Design the piece that joins two folding blades to a drone motor turning at 7,000 rpm. Take the motor's seat as datum: a flat 20 mm across, with a 4 mm spigot 3 mm high and two M3 threads 6 mm to either side. On the same line, 17 mm out, are the two blade axes, parallel to the shaft. Each blade root is 4 mm thick with a 6.1 mm hole, and occupies 4.7 to 8.7 mm above the seat. A 0.5 mm washer lies on each side of it, and a friction ring under the lower washer needs a gap of 1.2 mm. A tie plate begins at 9.2 mm, with a 6 mm socket 0.8 mm deep and an M3 screw on each blade axis. Each blade pulls outward with 590 N. Salt spray is constant, and 1,200 are needed a year.

The 590 N pull decides this piece. Loose pivot screws would bend and wear, so I mill the plate and two pivot posts from one block of 6061 and anodise it.

The plate is 3 mm thick, level with the spigot's end, which leaves the 1.2 mm for the friction ring. The posts are 5.9 mm across, an easy fit in the blades, and end 10 mm above the seat, at the bottom of the tie plate's sockets. Each has an M3 thread down its middle. Even with no help from the tie plate, the pull acts 3.7 mm above the root: 590 x 3.7 / 18.8 = 116 MPa, under half of what the alloy yields at.

In plan it is 45 mm long, 18 mm wide in the middle and rounded to 11 mm at the posts. The extra width makes up for the 4.1 mm spigot hole and the two 3.4 mm screw holes. Beside those screws the pull makes 16 MPa of tension. With no help from the tie plate, bending would add 590 x 5.2 / 18.7 = 164 MPa, and the sum is still below yield.

The model, in build123d:

```python
"""Hub plate. The blades turn on its two posts, which bear their pull of 590 N; the screws only hold the yoke down."""

import math
from build123d import *

CLEAR = {2.5: 2.9, 3: 3.4}
CAP_TOP = 27.5
PROP_HOLES = [(6, 0), (-6, 0)]
BLADE_PIVOT = 17
ROOT_T = 4
HUB_T, HUB_WAIST, HUB_END_R, HUB_HOLE = 3, 9, 5.5, 4.1
HUB_POST_D = 5.9
YOKE_PILOT = 0.8
WASHER_T = 0.5
O_RING_GAP = 1.2
HUB_TOP = CAP_TOP + HUB_T
BLADE_Z = HUB_TOP + O_RING_GAP + WASHER_T + ROOT_T / 2
YOKE_Z = BLADE_Z + ROOT_T / 2 + WASHER_T
HUB_POST_TOP = YOKE_Z + YOKE_PILOT - CAP_TOP
UP = (Align.CENTER, Align.CENTER, Align.MIN)
BLADE_PIVOTS = [(BLADE_PIVOT, 0), (-BLADE_PIVOT, 0)]


def hub_outline(waist):
    """A round middle, and straight flanks out to the two pivots."""
    lean = math.asin((waist - HUB_END_R) / BLADE_PIVOT)
    long, wide = waist / math.sin(lean), waist / math.cos(lean)
    with BuildSketch() as outline:
        Polygon((long, 0), (0, wide), (-long, 0), (0, -wide), align=None)
        fillet([v for v in outline.vertices() if abs(v.Y) < 0.01], HUB_END_R)
        fillet([v for v in outline.vertices() if abs(v.X) < 0.01], waist)
    return outline.sketch


with BuildPart() as hub:
    extrude(hub_outline(HUB_WAIST), HUB_T)
    Hole(HUB_HOLE / 2)
    with Locations(*BLADE_PIVOTS):
        Cylinder(HUB_POST_D / 2, HUB_POST_TOP, align=UP)
        Hole(3 / 2)
    with Locations(*PROP_HOLES):
        Hole(CLEAR[3] / 2)

result = hub.part
```
